- Outer body of a right artificial foot for a leg prosthesis. It fills a shoe for a 270 mm foot and should look like a foot.
- Datum: floor under the ankle's centre; x forward, z up, mm.
- It encloses a beech keel, 41 wide. The keel's top is level at z = 87, from x = −33 to 33; its nose ends at x = 118, z = 10.
- An adapter plate, 68 × 42, sits on the keel's top.
- From below it takes a sole up to z = 7, toe belting 3 thick above that as far as x = 160, and a soft heel wedge, 41 wide, from x = −42 to 72.
- Keel, wedge and belting carry the 1,200 N of a step; this part follows them, and its toes bend up by about 28° at every step.
- Rain, sweat and street dust.
- 300 a year.

The part has to bend with the toes, fill a shoe and hold a wooden core without a gap. Polyurethane foam, moulded round the keel, does all three and needs no fastening.

The outside is 269 mm long and 98 mm wide, with five toes that are joined at their sides almost to the tips and marked off by grooves. It is widest between 10 and 27 mm above the floor, and the mould parts on that line. The flanks lean in by 1.5° above and below it, so both halves draw off.

The top is cut level at z = 87, flush with the keel, and its rim has a 3 mm radius. The underside is open: cores leave a 7 mm deep bed for the sole, a 3 mm step above it for the belting, and the wedge's room. A rim of firm foam stays round the sole. Behind the wedge about 20 mm of foam is left at the heel's widest height, which covers the soft part where the shoe rubs.

The part in CadQuery (millimetres):

```python
"""Foot."""

import math
import cadquery as cq

foot_top, foot_rim_r = 87, 3
foot_rows = [(-62, -3, 3, 24, 30, 27, 0), (-61, -11, 11, 16, 39, 27, 0), (-56, -24, 24, 7, 56, 26, 0), (-46, -33, 33, 2, 80, 24, 0), (-32, -37, 37, 0, 104, 22, 0),
             (-14, -37, 37, 0, 119, 20, 0), (5, -36, 37, 1, 121, 18, 1), (25, -36, 39, 2, 108, 17, 2), (43, -37, 42, 2, 89, 16, 3), (65, -41, 43, 2, 72, 14, 5),
             (90, -47, 45, 1, 56, 13, 9), (115, -50, 46, 0, 44, 12, 13), (138, -48, 48, 0, 35, 11, 17), (153, -42, 48, 0, 29, 11, 20), (167, -29, 47, 1, 23, 11, 18),
             (180, -14, 44, 2, 19, 11, 11), (189, 2, 40, 5, 15, 11, 4), (193, 16, 32, 8, 13, 11, 0)]
foot_fullness = (2.4, 3.4)  # above and below the widest line: 2 is an ellipse
toes = [(34, 28, 207, 27), (15, 23, 203, 24), (0, 23, 194, 24), (-15, 23, 182, 23), (-30, 23, 168, 21)]  # y, width, tip, height
toe_mid = 10
draft = 1.5
sole_top, belt_t = 7, 3
sole_pads = [(-23, 0, 25), (130, -6, 26), (146, 15, 19)]  # x, y, radius of its corners
keel_heel, keel_belly, keel_tip, keel_w, keel_nose_r = (-33, 52), 72, 118, 41, 7
keel_arch, keel_arch_r = 32, 45
keel_shoulder, keel_instep, keel_groove_r = 74, 36, 4.2
cushion_rear = -42
belt_pads = [(79, -13, 6), (138, -18, 8), (152, 18, 8), (79, 13, 6)]
bolt_seat = 36
bolt_plate_l = 36
bolt_plate_play = 1
bond = 0.2


def polar(r, angle, centre=(0, 0)):
    return centre[0] + r * math.cos(math.radians(angle)), centre[1] + r * math.sin(math.radians(angle))


def tan(angle):
    return math.tan(math.radians(angle))


belt_top = sole_top + belt_t
keel_under = [keel_heel, (-bolt_plate_l / 2 - bolt_plate_play, bolt_seat), (keel_arch, bolt_seat), (keel_belly, belt_top)]
arch_edge = cq.selectors.NearestToPointSelector((keel_arch, 0, bolt_seat))


def hull(pads, z):
    """The outline that a band takes round circles (x, y, radius), given anticlockwise, at the height z."""
    ways = [math.degrees(math.atan2(b[1] - a[1], b[0] - a[0]) - math.acos((a[2] - b[2]) / math.dist(a[:2], b[:2]))) for a, b in zip(pads, pads[1:] + pads[:1])]
    outline = cq.Workplane("XY", origin=(0, 0, z)).moveTo(*polar(pads[0][2], ways[-1], pads[0]))
    for k, (pad, after) in enumerate(zip(pads, pads[1:] + pads[:1])):
        turn = (ways[k] - ways[k - 1]) % 360
        outline = outline.threePointArc(polar(pad[2], ways[k - 1] + turn / 2, pad), polar(pad[2], ways[k], pad))
        outline = outline.lineTo(*polar(after[2], ways[k], after))
    return outline.close()


def running(steps):
    """The distance covered at the start and after each step."""
    run = [0]
    for step in steps:
        run.append(run[-1] + step)
    return run


def place(values, t):
    """The index of the last of the rising values that is not above t."""
    return sum(v <= t for v in values) - 1


def smooth(rows, t):
    """The row at t, on curves that pass through the given rows and never overshoot them."""
    k = min(max(place([r[0] for r in rows], t), 0), len(rows) - 2)
    rates = [[(v - u) / (b[0] - a[0]) for u, v in zip(a[1:], b[1:])] for a, b in zip(rows, rows[1:])]
    slopes = [[2 * p * q / (p + q) if p * q > 0 else 0 for p, q in zip(rates[max(i - 1, 0)], rates[min(i, len(rates) - 1)])] for i in (k, k + 1)]
    h = rows[k + 1][0] - rows[k][0]
    s = (t - rows[k][0]) / h
    return [(1 + 2 * s) * (1 - s) ** 2 * a + s * (1 - s) ** 2 * h * p + s * s * (3 - 2 * s) * b + s * s * (s - 1) * h * q for a, b, p, q in zip(rows[k][1:], rows[k + 1][1:], *slopes)]


def section(x, y0, y1, z0, z1, mid, ridge, fullness):
    """An outline across the foot, widest at the height mid."""
    y, half, edges = (y0 + y1) / 2, (y1 - y0) / 2, []
    for high, power, shift in zip((z1 - mid, z0 - mid), fullness, (ridge, 0)):
        lean = min(tan(draft) * abs(high), 0.6 * half)
        turns = [k * math.pi / 400 for k in range(401)]
        rise = [math.sin(t) ** (2 / power) if 0 < k < 400 else 0 for k, t in enumerate(turns)]
        fine = [cq.Vector(x, y + shift * r**3 + (half - lean * r) * math.copysign(abs(math.cos(t)) ** (2 / power), math.cos(t)), mid + high * r) for t, r in zip(turns, rise)]
        run = running((b - a).Length for a, b in zip(fine, fine[1:]))
        spots = [(place(run, run[-1] * k / 12), run[-1] * k / 12) for k in range(1, 12)]
        points = [fine[0], *(fine[i] + (fine[i + 1] - fine[i]) * ((s - run[i]) / (run[i + 1] - run[i])) for i, s in spots), fine[-1]]
        ways = [cq.Vector(0, -lean, way * high).normalized() * (run[-1] / 12) for way in (1, -1)]
        edges.append(cq.Edge.makeSpline(points, tangents=ways, parameters=list(range(13)), scale=False))
    return cq.Wire.assembleEdges(edges)


def body(rows, fullness, count):
    """A smooth solid along X through the rows, lofted at even steps."""
    run = running(math.hypot(b[0] - a[0], max(abs(v - u) for u, v in zip(a[1:5], b[1:5]))) for a, b in zip(rows, rows[1:]))
    table = [(s, *row) for s, row in zip(run, rows)]
    return cq.Solid.makeLoft([section(*smooth(table, run[-1] * k / (count - 1)), fullness) for k in range(count)])


def toe(y, width, tip, height):
    """A toe: a root inside the forefoot, a knuckle, and a round tip."""
    low, nail, end = 2, height - 4, 0.5 * width
    rows = [(tip - 2.8 * width, y - width / 4, y + width / 4, toe_mid - 4, height - 2, toe_mid, 0), (tip - 2 * width, y - 0.42 * width, y + 0.42 * width, low + 1, height + 1, toe_mid, 0),
            (tip - 1.2 * width, y - width / 2, y + width / 2, low - 1, height - 1, toe_mid, 0)]
    for f in (1, 0.95, 0.85, 0.7, 0.5, 0.3, 0.1):
        rows.append((tip - end + end * math.sqrt(1 - f * f), y - f * width / 2, y + f * width / 2, toe_mid + f * (low - toe_mid), toe_mid + f * (nail - toe_mid), toe_mid, 0))
    return body(rows, (2.4, 2.6), 18)


def foot_skin():
    above = cq.Workplane("XY", origin=(0, 0, foot_top)).box(500, 500, 100, centered=(True, True, False))
    skin = cq.Workplane(obj=body(foot_rows, foot_fullness, 36)).cut(above)
    skin = skin.faces(">Z").edges().fillet(foot_rim_r)
    for sizes in toes:
        skin = skin.union(cq.Workplane(obj=toe(*sizes)))
    return skin


def sole_room():
    """The room for the sole, wider towards its open underside."""
    depth = sole_top + 2
    return hull([(x, y, r + depth * tan(draft)) for x, y, r in sole_pads], sole_top - depth).extrude(depth, taper=draft)


def cushion_body():
    """The wedge under the keel's arch, with draft on its flanks."""
    side = (
        cq.Workplane("XZ", origin=(0, keel_w, 0))
        .polyline([(keel_belly + belt_t * tan(draft), sole_top), *keel_under[::-1], (cushion_rear, keel_heel[1]), (cushion_rear, sole_top)])
        .close()
        .extrude(2 * keel_w)
        .edges(arch_edge)
        .fillet(keel_arch_r)
    )
    return (
        cq.Workplane("XY", origin=(cushion_rear + keel_tip, 0, sole_top))
        .slot2D(2 * keel_tip, keel_w)
        .extrude(keel_shoulder, taper=draft)
        .intersect(side)
    )


def belt_room():
    return hull([(x - (8 if x < keel_tip else 0), y, r + bond) for x, y, r in belt_pads], sole_top).extrude(belt_t)


def keel_body():
    nose = (keel_tip - keel_nose_r, belt_top + keel_nose_r)
    side = (
        cq.Workplane("XZ", origin=(0, keel_w, 0))
        .polyline([(keel_instep, keel_shoulder), (keel_heel[0], keel_shoulder), *keel_under, (keel_tip, belt_top), (keel_tip, nose[1])])
        .threePointArc(polar(keel_nose_r, 55 / 2, nose), polar(keel_nose_r, 55, nose))
        .close()
        .extrude(2 * keel_w)
        .edges(arch_edge)
        .fillet(keel_arch_r)
    )
    # a groove keys the foam to the tip
    groove = (
        cq.Workplane("XZ", origin=(0, keel_w, 0))
        .moveTo(*polar(keel_nose_r + 2.5, 10, nose))
        .circle(keel_groove_r)
        .extrude(2 * keel_w)
    )
    # the heel is round, seen from above
    plan = cq.Workplane("XY", origin=(keel_heel[0] + keel_tip, 0, 0)).slot2D(2 * keel_tip, keel_w).extrude(foot_top)
    top = cq.Workplane("XY", origin=(0, 0, keel_shoulder)).slot2D(-2 * keel_heel[0], keel_w).extrude(foot_top - keel_shoulder)
    return side.cut(groove).intersect(plan).union(top)


def make_foot():
    """Polyurethane foam, moulded round the keel; wedge, belting and sole go in from below."""
    foot = foot_skin()
    for room in (sole_room(), belt_room(), cushion_body(), keel_body()):
        foot = foot.cut(room)
    return foot


result = make_foot()
```
